Between a servo's metal case, whose top is at z = 11.8 with 1.5 mm holes at (−5.2, ±7.9), and its top cover, 38.2 × 18.0 inside with eight crush ribs 0.14 high on its walls, a deck must carry motor, sensor and gear pins (origin mid-base, Z up; 50,000 a year). The 15 mm motor at (−11.3, 0) has its face at z = 18.0, a 4 mm nose and M1.6 holes at y = ±4.5; 1.4 long bushes end at z = 20.0 at (−7.14, −2.95) and (−5.35, 3.09), 2.3 across, and at z = 13.6 at (1.09, 2.76), 3.0 across. At (10.7, 0) a 6 mm bore bearing sits at z = 14.0 to 16.5 under 165 N, over a 3.5 high potentiometer with a 4.5 bush, a 3 mm shaft and 1.7 mm screws at y = ±6.7; a board below, top at z = 2.8, has 1.2 mm holes at (5.6, ±7), and case screws pass at (±17.6, ±7.6).

One moulding in PA6-GF30 fixes the motor and the lower ends of pins and output to each other, which the gear meshes need. The plate is 1.7 mm thick, 38.0 × 17.8, and leads into the cover with 0.1 mm each side. The cover's ribs take up this play and grip the rim by 0.04 mm, which centres the cover.

A hood with 0.9 mm walls rises over the motor, centres its nose and takes two screws. A full ring would reach x = −19.8, past the cover's inner wall at −19.1, so the hood is open at that end.

Bush seats are blind, so the pins stand on their floors. The bearing sits on a hollow spigot with eight crush ribs, because a moulded seat can't hold a bearing fit by itself. The potentiometer's shaft passes through it. Under 165 N at mid-bearing the spigot bends at about 11 MPa.

Underneath, two bosses take the potentiometer's screws, two 9 mm legs hold the board down with pegs in its holes, and two 1.35 mm pegs enter the case. The corners are cut away for the case screws.

CAD program (CadQuery, mm):

```python
"""Gear deck."""

from math import acos, atan2, cos, degrees, dist, radians, sin, tan
import cadquery as cq

SEAM_HIGH = 11.8
DRAFT = 1.0
LEAD_IN = 0.3
OUTPUT = (10.7, 0)
SCREW_X, SCREW_Y = 17.6, 7.6
SCREW_CLEAR = 2.2
PEG_X, PEG_Y, PEG_HOLE, PEG_PLAY, PEG_H = -5.2, 7.9, 1.5, 0.15, 1.5
ROOM_L = 38.2
ROOM_W = 18.0
DECK_T, DECK_PLAY = 1.7, 0.1
GATE_NOTCH_W, GATE_NOTCH_DEPTH = 4.0, 0.5  # in the rim; it keeps the gate's stub off the top cover
DECK_TOP = SEAM_HIGH + DECK_T
HOOD_BORE, HOOD_TAPER, HOOD_WALL, HOOD_END, HOOD_GAP = 15.2, 0.07, 0.9, -15.4, 9.0
LEG_X, LEG_Y, LEG_D, LEG_PEG_D = 5.6, 7.0, 2.0, 1.1
MOTOR = (-11.3, 0)
MOTOR_FACE = 18.0
MOTOR_NOSE_D = 4.0
MOTOR_SCREW_CLEAR = 1.8
MOTOR_SCREW_Y = 4.5
MOTOR_NOSE_PLAY = 0.06
HOOD_TOP = MOTOR_FACE + HOOD_WALL
POT_H = 3.5
POT_BUSH_D = 4.5
POT_BUSH_H = 1.6
POT_SHAFT_D = 3.0
POT_EAR_Y, POT_EAR_D, POT_EAR_T = 6.7, 3.4, 0.8
POT_SCREW_PILOT = 1.3
POT_Z = SEAM_HIGH - POT_H
STAGES = [(0.3, 8, 26), (0.3, 9, 33), (0.3, 9, 34), (0.5, 9, 31)]  # module, pinion, wheel
CENTRES = [m * (z1 + z2) / 2 for m, z1, z2 in STAGES]
PIN3_ANGLE, PIN2_ANGLE = 164, 177  # directions in degrees, from the output to pin 3 and from pin 3 to pin 2
PIN_L = {1: 7.4, 2: 7.4, 3: 13.8}
PIN_END_PLAY = 0.2
BUSH_D = {1: 2.3, 2: 2.3, 3: 3.0}
BUSH_L = 1.4
BUSH_CHAMFER = 0.15
BUSH_HIGH, BUSH_PROUD, BUSH_WALL = 24.8, 0.1, 0.8
BUSH_LOW = {k: BUSH_HIGH + BUSH_L - PIN_END_PLAY - length for k, length in PIN_L.items()}
BEARING_D = 6
BEARING_W = 2.5
BEARING_LOW = 14.0
SPIGOT_SEAT_D = 5.98
CRUSH_RIBS, CRUSH_R, CRUSH_GRIP = 8, 0.4, 0.08
SHAFT_END_PLAY = 0.2  # over the lower bearing, so that closing the case loads no ball
SHOULDER_D = 7.0
SEAT_TOP = BEARING_LOW + BEARING_W + SHAFT_END_PLAY
BOARD_T = 0.8
BOARD_Z = 2.0


def polar(centre, radius, angle):
    return centre[0] + radius * cos(radians(angle)), centre[1] + radius * sin(radians(angle))


def bearing_to(a, b):
    return degrees(atan2(b[1] - a[1], b[0] - a[0]))


def level(z):
    return cq.Workplane("XY", origin=(0, 0, z))


def cone(points, z, bottom, top, height):
    """Upright cones that stand on the level z, given by their radii."""
    solid = cq.Solid.makeCone(bottom, top, height)
    return level(z).pushPoints(points).eachpoint(lambda loc: solid.moved(loc), True)


AXIS = {0: MOTOR, 4: OUTPUT, 3: polar(OUTPUT, CENTRES[3], PIN3_ANGLE)}
AXIS[2] = polar(AXIS[3], CENTRES[2], PIN2_ANGLE)
SPAN = dist(MOTOR, AXIS[2])
AXIS[1] = polar(MOTOR, CENTRES[0], bearing_to(MOTOR, AXIS[2]) - degrees(acos((CENTRES[0] ** 2 + SPAN**2 - CENTRES[1] ** 2) / (2 * CENTRES[0] * SPAN))))
PEGS = [(PEG_X, j * PEG_Y) for j in (1, -1)]
LEGS = [(LEG_X, j * LEG_Y) for j in (1, -1)]
POT_EARS = [(OUTPUT[0], j * POT_EAR_Y) for j in (1, -1)]
MOTOR_SCREWS = [(MOTOR[0], j * MOTOR_SCREW_Y) for j in (1, -1)]


def corner_blocks(x, y, radius, reach=8):
    """Four squares that run from (x, y) out past the corners of the case."""
    return (
        cq.Sketch()
        .rarray(2 * x + reach, 2 * y + reach, 2, 2)
        .rect(reach, reach)
        .reset()
        .vertices()
        .fillet(radius)
    )


# Hood over the motor, open toward the end wall
hood_side = cq.Plane(origin=(HOOD_END, 0, DECK_TOP), xDir=(0, 1, 0), normal=(1, 0, -tan(radians(3))))
deck = (
    cone([MOTOR], DECK_TOP, HOOD_BORE / 2 + HOOD_WALL + HOOD_TAPER, HOOD_BORE / 2 + HOOD_WALL, HOOD_TOP - DECK_TOP)
    .faces(">Z")
    .edges()
    .fillet(0.4)
    .intersect(cq.Workplane(hood_side).rect(40, 40).extrude(30))
)

# Bosses of the three gear pins
for k, foot in ((1, MOTOR_FACE), (2, DECK_TOP), (3, BUSH_LOW[3] - BUSH_WALL)):
    radius = BUSH_D[k] / 2 + BUSH_WALL
    deck = deck.union(cone([AXIS[k]], foot, radius + HOOD_TAPER, radius, BUSH_LOW[k] + BUSH_L - BUSH_PROUD - foot))

# Plate; its rim leads and centres the top cover
plate = (
    level(SEAM_HIGH)
    .rect(ROOM_L - 2 * DECK_PLAY, ROOM_W - 2 * DECK_PLAY)
    .extrude(DECK_T, taper=DRAFT)
    .faces(">Z")
    .edges()
    .chamfer(LEAD_IN)
    .cut(level(SEAM_HIGH).center(-ROOM_L / 2, 0).rect(6, HOOD_GAP).extrude(DECK_T))
    .cut(level(SEAM_HIGH).center(ROOM_L / 2 - DECK_PLAY, 0).rect(2 * GATE_NOTCH_DEPTH, GATE_NOTCH_W).extrude(DECK_T))
    .cut(
        level(SEAM_HIGH)
        .placeSketch(corner_blocks(SCREW_X - SCREW_CLEAR / 2, SCREW_Y - SCREW_CLEAR / 2, SCREW_CLEAR / 2))
        .extrude(DECK_T)
    )
)
deck = deck.union(plate)

# The motor's room; its nose centres in the hood, and two screws hold it there
nose = (MOTOR_NOSE_D + MOTOR_NOSE_PLAY) / 2
deck = (
    deck.cut(cone([MOTOR], SEAM_HIGH, HOOD_BORE / 2 + HOOD_TAPER, HOOD_BORE / 2, MOTOR_FACE - SEAM_HIGH))
    .cut(level(MOTOR_FACE).pushPoints([MOTOR]).circle(nose).extrude(HOOD_WALL))
    .cut(cone([MOTOR], MOTOR_FACE, nose + LEAD_IN, nose, LEAD_IN))
    .cut(level(MOTOR_FACE).pushPoints(MOTOR_SCREWS).circle(MOTOR_SCREW_CLEAR / 2).extrude(HOOD_WALL))
)

# Blind seats of the bushes; the pins stand on their floors
for k in (1, 2, 3):
    mouth = BUSH_LOW[k] + BUSH_L - BUSH_PROUD
    deck = deck.cut(
        level(BUSH_LOW[k]).pushPoints([AXIS[k]]).circle(BUSH_D[k] / 2).extrude(BUSH_L - BUSH_PROUD)
    ).cut(cone([AXIS[k]], mouth - BUSH_CHAMFER, BUSH_D[k] / 2, BUSH_D[k] / 2 + BUSH_CHAMFER, BUSH_CHAMFER))

# Spigot of the lower bearing, with the potentiometer's seat inside
shoulder, height = BEARING_LOW - DECK_TOP, BEARING_LOW + BEARING_W - DECK_TOP
ribs = (
    level(DECK_TOP)
    .center(*OUTPUT)
    .polarArray((BEARING_D + CRUSH_GRIP) / 2 - CRUSH_R, 0, 360, CRUSH_RIBS)
    .circle(CRUSH_R)
    .extrude(height)
)
spigot = (
    level(DECK_TOP)
    .center(*OUTPUT)
    .circle(SPIGOT_SEAT_D / 2)
    .extrude(height)
    .union(ribs)
    .intersect(cone([OUTPUT], DECK_TOP, SPIGOT_SEAT_D / 2 - LEAD_IN + height, SPIGOT_SEAT_D / 2 - LEAD_IN, height))
)
deck = (
    deck.union(cone([OUTPUT], DECK_TOP, SHOULDER_D / 2 + shoulder, SHOULDER_D / 2, shoulder))
    .union(spigot)
    .cut(level(SEAM_HIGH).pushPoints([OUTPUT]).circle(POT_BUSH_D / 2 + 0.05).extrude(POT_BUSH_H + 0.15))
    .cut(cone([OUTPUT], SEAM_HIGH, POT_BUSH_D / 2 + LEAD_IN, POT_BUSH_D / 2, LEAD_IN))
    .cut(cone([OUTPUT], SEAM_HIGH, POT_SHAFT_D / 2 + 0.25, POT_SHAFT_D / 2 + 0.15, SEAT_TOP - SEAM_HIGH))
)

# Underneath: screw bosses, legs that hold the board down, pegs for the middle case
pegs = (
    level(SEAM_HIGH - PEG_H)
    .pushPoints(PEGS)
    .circle((PEG_HOLE - PEG_PLAY) / 2)
    .extrude(PEG_H)
    .faces("<Z")
    .edges()
    .chamfer(LEAD_IN)
)
deck = (
    deck.union(cone(POT_EARS, POT_Z + POT_EAR_T, POT_EAR_D / 2 - 0.05, POT_EAR_D / 2, POT_H - POT_EAR_T))
    .cut(cone(POT_EARS, POT_Z + POT_EAR_T, POT_SCREW_PILOT / 2 + 0.03, POT_SCREW_PILOT / 2 - 0.02, POT_H - POT_EAR_T + DECK_T))
    .union(cone(LEGS, BOARD_Z + BOARD_T, LEG_D / 2, LEG_D / 2 + 0.1, SEAM_HIGH - BOARD_Z - BOARD_T))
    .union(cone(LEGS, BOARD_Z, LEG_PEG_D / 2 - 0.1, LEG_PEG_D / 2, BOARD_T))
    .union(pegs)
)

result = deck
```
